A powered suit lifts the wearer's forearm, and the load on it, through this part. It hangs on the inner face of a flat link beside the arm. Datum: that face, and the middle of the screw pattern.

- Link: 54 mm wide. Four M5 screws come from outside, at ±46 mm along the arm and ±12 mm across. Their press-in nuts have 7 mm bodies and 14 mm heads.
- Forearm: up to 65 mm across, with 8 mm of foam all round. It enters from the open front.
- A force sensor strip, 15 × 120 mm, lies flat under the foam where the arm bears.
- A wrist strap, held by one 4 mm rivet on the side away from the link, 60 mm toward the hand.
- Load: 98 N steady, 250 N at the drive's limit.
- Sweat, rain and mud; no sharp edges against the arm.
- One shape for both arms, ten a year.

A U-shaped trough holds the arm from three sides and leaves the front open. Ten a year do not pay for a mould, so I cut 4 mm ABS flat and bend it hot over a simple form.

The walls stand 84 mm apart inside, which takes the forearm and two layers of foam. The bends have a 32 mm inner radius. That is gentle to the arm, and still leaves a flat floor 20 mm wide for the 15 mm sensor. The length of 136 mm covers the sensor's 120 mm.

The load hangs about 46 mm from the link's wall. Through a row of nut holes the section is (136 − 14) × 4² / 6 = 325 mm³, so 98 N gives 14 MPa. 250 N gives 35 MPa, not far below the 40 MPa or so at which ABS yields, so I would not go thinner.

The nut holes are 6.9 mm, for a press fit. A rivet hole near each end of the far wall makes the cuff fit either arm.

The foam ends flush with the rims, so square rims and square free corners of the walls would scrape the arm. The four corners are therefore rounded to 10 mm, and all edges of the rim to 1 mm. I do both while the sheet is still flat.

CAD program (CadQuery, mm):

```python
"""Forearm cuff."""

import cadquery as cq

RIVET_HOLE = 4.1
ARM_W = 54
ARM_CUFF_L, ARM_CUFF_T, ARM_WIDE = 136, 4, 88
ARM_CUFF_DEPTH, ARM_CUFF_BEND = 56, 34  # to the middle of the sheet
ARM_CUFF_SCREW = (46, 12)
ARM_NUT_D = 7
CORNER_ROUND, RIM_ROUND = 10, 1  # free corners of the walls, and edges of the rim: nothing sharp against the arm
WRIST_STRAP_Z = 60


def trough(outer_end, depth, wide, radius, length):
    """A solid U, centred on y = 0, that is rounded at -depth and ends flat toward +x."""
    return (
        cq.Workplane("XY")
        .box(outer_end + depth, wide, length)
        .translate(((outer_end - depth) / 2, 0, 0))
        .edges("|Z and <X")
        .fillet(radius)
    )


half = ARM_CUFF_T / 2
outside = trough(ARM_W / 2, ARM_CUFF_DEPTH + half, ARM_WIDE + ARM_CUFF_T, ARM_CUFF_BEND + half, ARM_CUFF_L)
inside = trough(ARM_W / 2, ARM_CUFF_DEPTH - half, ARM_WIDE - ARM_CUFF_T, ARM_CUFF_BEND - half, ARM_CUFF_L)

# The cuff lies against y = 0 and opens toward +x
piece = outside.cut(inside).translate((0, -(ARM_WIDE + ARM_CUFF_T) / 2, 0))
piece = piece.edges("|Y and >X").fillet(CORNER_ROUND)

seams = (ARM_CUFF_T, ARM_CUFF_L)  # lengths of the smooth seams across the rim and along the bends
piece = piece.edges().filter(lambda edge: all(abs(edge.Length() - seam) > 0.01 for seam in seams)).fillet(RIM_ROUND)

piece = (
    piece.copyWorkplane(cq.Workplane("XZ"))
    .rarray(2 * ARM_CUFF_SCREW[1], 2 * ARM_CUFF_SCREW[0], 2, 2)
    .circle((ARM_NUT_D - 0.1) / 2)
    .cutBlind(2 * ARM_CUFF_T)
)
piece = (
    piece.copyWorkplane(cq.Workplane("XZ", origin=(0, -ARM_WIDE / 2, 0)))
    .pushPoints([(0, WRIST_STRAP_Z * hand) for hand in (1, -1)])  # for either arm
    .circle(RIVET_HOLE / 2)
    .cutBlind(ARM_WIDE)
)

result = piece
```
